A teaching robot needs a top panel that carries 0.5 kg of the user's equipment and lifts off for service; it lies on a box 140 mm wide, between bumper edges 76.2 mm either side of its centre, and is held by M3 screws at x ±52.5, y ±64 (from the centre, front at -x). It takes a standard servo centred at x -43.5, with a 40 x 20 mm body, a thin rib under each mounting ear and screws on 48.5 x 10 mm; a controller on M3 screws at (16, 24.5), (43.9, 24.5) and (1, -26.5); a toggle switch with a 6 mm bush at (69, 20); and a charging jack with an 8 mm thread at (69, -16). Users add brackets with M3 screws wherever they like and bring leads up from below, one of them just behind the servo, and 2,000 panels are needed a year for indoor use.

Openings break up this panel, so I check what is left. Along the centre line 55 mm of metal remains of 152. With 5 N at the middle of the 128 mm span, 1.5 mm sheet sees 160 N mm / 21 mm³ = 8 MPa on average, which 5052-H32 bears easily.

The servo opening is 40.5 x 20.5 mm, 0.25 mm clear all round, with a 1.5 mm notch at each end for the rib and 4.5 mm screw holes. A 36 x 6 mm cross slot behind it passes the lead. Four lengthwise slots, 5 mm wide, let brackets slide, and 26 holes of 3.2 mm take M3 screws, the controller's three among them. There is a second cross slot and a triangular opening with R6 corners.

Switch and jack get 0.2 mm of play in diameter. All of it is one laser program, so extra holes need no tool. Deburring and clear anodising follow.

CAD program (OpenSCAD, mm):

```openscad
// Deck.

$fn = 96;

BOX_W = 140;
SHEET = 1.5;
M3_CLEAR = 3.4;
SPARE_D = 3.2;
PANEL_SCREW_X = 52.5;
SCREW_Y = 64;
PANEL_L = 152;
CORNER_R = 2;
SERVO_X = -43.5;  // takes a standard 40 x 20 servo, which hangs 27 deep
SERVO_L = 40.5;
SERVO_W = 20.5;
SERVO_PITCH = [48.5, 10];
SERVO_HOLE_D = 4.5;
SERVO_NOTCH_L = 54;
SERVO_NOTCH_W = 1.5;
LONG_SLOTS = [[-43.5, 25, 50, 5], [23.5, 33.5, 52, 5]];  // x, y to each side, length, width
CROSS_SLOTS = [[-8.5, 36, 6], [49, 31, 5]];  // x, length, width
// centres of its corners
TRIANGLE_APEX = 14.5;
TRIANGLE_BASE = 34;
TRIANGLE_HALF = 20.5;
TRIANGLE_R = 6;
DECK_PAIRS = [[-71, 41.5], [-66, 43], [-66, 55], [-54, 43], [-54, 55], [-10.5, 55], [58, 55], [1, 26.5], [56, 26.5]];
DECK_SINGLES = [[5.5, 42], [51.5, 42], [5.5, -48], [51.5, -48], [0, 41.5], [47.5, 48]];
CONTROLLER_HOLES = [[16, 24.5], [43.9, 24.5]];  // with the hole at (1, -26.5), the controller's seat: an Arduino Uno stands on the deck
SWITCH_AT = [69, 20];
SWITCH_HOLE_D = 6.2;
JACK_AT = [69, -16];
JACK_HOLE_D = 8.2;
SIDES = [-1, 1];
DECK_HOLES = concat(
    [for (p = DECK_PAIRS, side = SIDES) [p[0], side * p[1]]],
    DECK_SINGLES,
    CONTROLLER_HOLES
);
PANEL_SCREWS = [for (end = SIDES, side = SIDES) [end * PANEL_SCREW_X, side * SCREW_Y]];

module slot(length, width) {
    hull()
        for (end = SIDES)
            translate([end * (length - width) / 2, 0])
                circle(d = width);
}

module holes(places, diameter) {
    for (place = places)
        translate(place)
            circle(d = diameter);
}

module servo_cutout() {
    square([SERVO_L, SERVO_W], center = true);
    square([SERVO_NOTCH_L, SERVO_NOTCH_W], center = true);
    holes([for (end = SIDES, side = SIDES) [end * SERVO_PITCH[0] / 2, side * SERVO_PITCH[1] / 2]], SERVO_HOLE_D);
}

module triangle_cutout() {
    hull()
        holes([[TRIANGLE_APEX, 0], [TRIANGLE_BASE, -TRIANGLE_HALF], [TRIANGLE_BASE, TRIANGLE_HALF]], 2 * TRIANGLE_R);
}

module deck() {
    linear_extrude(height = SHEET)
        difference() {
            offset(r = CORNER_R)
                square([PANEL_L - 2 * CORNER_R, BOX_W - 2 * CORNER_R], center = true);

            translate([SERVO_X, 0])
                servo_cutout();
            for (s = LONG_SLOTS, side = SIDES)
                translate([s[0], side * s[1]])
                    slot(s[2], s[3]);
            for (s = CROSS_SLOTS)
                translate([s[0], 0])
                    rotate(90)
                        slot(s[1], s[2]);

            triangle_cutout();

            holes(DECK_HOLES, SPARE_D);
            holes(PANEL_SCREWS, M3_CLEAR);
            holes([SWITCH_AT], SWITCH_HOLE_D);
            holes([JACK_AT], JACK_HOLE_D);
        }
}

deck();
```
